Please design the block that carries lathe tools on a quick change post; 5,000 a year. Measure x from mid-length, y from the post-side face, z from the base.

- Post: vertical dovetail, centred, 60 degree flanks, 42.5 mm wide at the floor, 9.7 deep, 34.5 at the opening.
- Tools: sharp-edged square shanks, 4.8 to 12.7 mm, lying along x at either end, on z = 11.1 and against y = 13.9, the smallest with a 3 mm packing strip behind it.
- Four M8 x 20 screws press down on them at x = ±16.8 and ±30.8, y = 19.3, with 5 kN each.
- An M10 x 1 stud, 45 long with a 1.5 mm point chamfer, is driven tight at x = 0, y = 16.2. Its upper end is at z = 74.6.
- A nut on the stud comes down to the top face, z = 38.1.

Cutting adds 1 kN downwards, 20 mm beyond either end. Expect coolant, chips and daily changes. Room: 85 long, 30 thick.

Clamping governs: four screws pull the block open with 20 kN. The thick ends beside the dovetail, 16.75 mm wide each and 13.4 mm deep, see about 300 MPa. I therefore use 42CrMo4, milled from bar, hardened to about 44 HRC and blackened, with lands and dovetail ground.

The block is 76 x 25 mm. The slot is 13.1 mm high, which clears the largest shank by 0.4 mm and leaves 13.9 mm of lip for the M8 threads.

Quenching needs round corners, but the shanks are sharp. An undercut 3 mm high and 0.5 mm deep sinks the floor's 0.5 mm radius into the back wall. The dovetail roots are 2 mm holes, 0.2 mm behind floor and flank, where the grinding wheel runs out. The middle of that floor is 0.1 mm lower, so the post seats on two outer strips.

The stud's hole is blind: full thread down to 7 mm, then a run-out for the stud to wedge in. Its drill point stays 2.3 mm above the slot.

CAD program (CadQuery, mm):

```python
"""Body."""

import cadquery as cq
from math import radians, tan

LENGTH = 76
THICK = 25
HEIGHT = 38.1
EDGE = 0.7  # chamfer on the outside edges
SINK = 0.3  # countersinks reach this far outside their threads
DOVE_W = 42.5  # at the floor, to the sharp corners
DOVE_DEPTH = 9.7
DOVE_ANGLE = 60
MOUTH = 34.5  # between the blunted lips
LIP_CHAMFER = 1.2
RELIEF_W = 29  # the middle of the floor is ground a little lower
RELIEF_DEPTH = 0.1
ROOT_R = 1  # against quench cracks; the roots are drilled before the flanks are cut
ROOT_UNDERCUT = 0.2  # behind floor and flank, where the grinding wheel runs out
SLOT_FLOOR = 11.1
SLOT_H = 13.1
SLOT_DEPTH = 11.1
SLOT_R = 0.5  # in its corners, against quench cracks
UNDERCUT_W = 3  # sinks the floor's radius into the back wall, so that a sharp shank seats on both
SCREW_D = 8
SCREW_OUTER = 30.8
SCREW_INNER = 16.8
SCREW_Y = 19.3
STUD_D = 10
STUD_PITCH = 1
STUD_L = 45
STUD_Y = 16.2
STUD_PROUD = 36.5
STUD_POINT = 1.5  # chamfer of the flat point
RUN_OUT = 1.5  # left by the tap's lead
DRILL_ANGLE = 140  # at the bottom of its hole
FLANK_RUN = 1 / tan(radians(DOVE_ANGLE))
LIP = DOVE_DEPTH - (DOVE_W - MOUTH) / 2 / FLANK_RUN
ROOT_Y = DOVE_DEPTH - ROOT_R + ROOT_UNDERCUT
ROOT_X = DOVE_W / 2 - (DOVE_DEPTH - ROOT_Y) / tan(radians(DOVE_ANGLE / 2))
FLANK_END = DOVE_W / 2 - (DOVE_DEPTH - ROOT_Y) * FLANK_RUN
SLOT_ROOF = SLOT_FLOOR + SLOT_H
SLOT_BACK = THICK - SLOT_DEPTH
SCREW_XS = (-SCREW_OUTER, -SCREW_INNER, SCREW_INNER, SCREW_OUTER)
STUD_CORE = STUD_D - STUD_PITCH
STUD_THREAD = STUD_L - STUD_POINT
STUD_SEAT = STUD_THREAD - STUD_PROUD  # depth of the full thread
STUD_TAP_DEPTH = STUD_SEAT + RUN_OUT
STUD_DRILL_DEPTH = STUD_TAP_DEPTH + 1.5 * STUD_PITCH
DRILL_POINT = STUD_CORE / 2 / tan(radians(DRILL_ANGLE / 2))

# The body with its dovetail
side = [
    (MOUTH / 2 + LIP_CHAMFER, 0),
    (MOUTH / 2, LIP_CHAMFER),
    (MOUTH / 2, LIP),
    (FLANK_END, ROOT_Y),
    (ROOT_X, DOVE_DEPTH),
]
dovetail = (
    cq.Workplane("XY")
    .polyline(side + [(-x, y) for x, y in reversed(side)])
    .close()
    .extrude(HEIGHT)
)
root = cq.Workplane("XY", origin=(-ROOT_X, ROOT_Y, 0)).circle(ROOT_R).extrude(HEIGHT)
body = (
    cq.Workplane("XY")
    .box(LENGTH, THICK, HEIGHT, centered=(True, False, False))
    .edges("|Z")
    .chamfer(EDGE)
    .cut(dovetail)
    .cut(root)
    .cut(root.mirror("YZ"))
    .faces("<Z or >Z")
    .edges()
    .chamfer(EDGE)
)

# Relief in the dovetail's floor
relief = cq.Workplane("XY", origin=(0, DOVE_DEPTH, HEIGHT / 2)).box(RELIEF_W, 2 * RELIEF_DEPTH, HEIGHT)
body = body.cut(relief)

# Tool slot, chamfered at both ends and along its mouth
wall = [(-LENGTH / 2, EDGE), (EDGE - LENGTH / 2, 0), (LENGTH / 2 - EDGE, 0), (LENGTH / 2, EDGE)]
slot = (
    cq.Workplane("XZ", origin=(0, THICK, 0))
    .polyline([(x, SLOT_FLOOR - z) for x, z in wall] + [(-x, SLOT_ROOF + z) for x, z in wall])
    .close()
    .extrude(SLOT_DEPTH)
)
mouth = (
    cq.Workplane("YZ")
    .pushPoints([(THICK, SLOT_FLOOR), (THICK, SLOT_ROOF)])
    .polygon(4, 2 * EDGE)
    .extrude(LENGTH / 2, both=True)
)
body = (
    body.cut(slot)
    .faces(cq.selectors.NearestToPointSelector((0, SLOT_BACK, (SLOT_FLOOR + SLOT_ROOF) / 2)))
    .edges("not |Z")
    .fillet(SLOT_R)
    .cut(mouth)
)

# Undercut along the foot of the back wall
undercut = (
    cq.Workplane("XY")
    .box(LENGTH, UNDERCUT_W, UNDERCUT_W, centered=(True, False, False))
    .edges("|X")
    .fillet(SLOT_R)
    .translate((0, SLOT_BACK - SLOT_R, SLOT_FLOOR))
)
body = body.cut(undercut)

# Tapped holes for the set screws
body = (
    body.copyWorkplane(cq.Workplane("XY", origin=(0, SCREW_Y, HEIGHT)))
    .pushPoints([(x, 0) for x in SCREW_XS])
    .cskHole(SCREW_D, SCREW_D + 2 * SINK, 90, depth=HEIGHT - SLOT_ROOF)
)

# Blind hole for the stud: countersink, full thread, run-out, core and the drill's point
bore, core = STUD_D / 2, STUD_CORE / 2
stud_hole = (
    cq.Workplane("XZ", origin=(0, STUD_Y, HEIGHT))
    .polyline([
        (0, 0),
        (0, -STUD_DRILL_DEPTH - DRILL_POINT),
        (core, -STUD_DRILL_DEPTH),
        (core, -STUD_TAP_DEPTH),
        (bore, -STUD_SEAT),
        (bore, -SINK),
        (bore + SINK, 0),
    ])
    .close()
    .revolve(360, (0, 0, 0), (0, 1, 0))
)
result = body.cut(stud_hole)
```
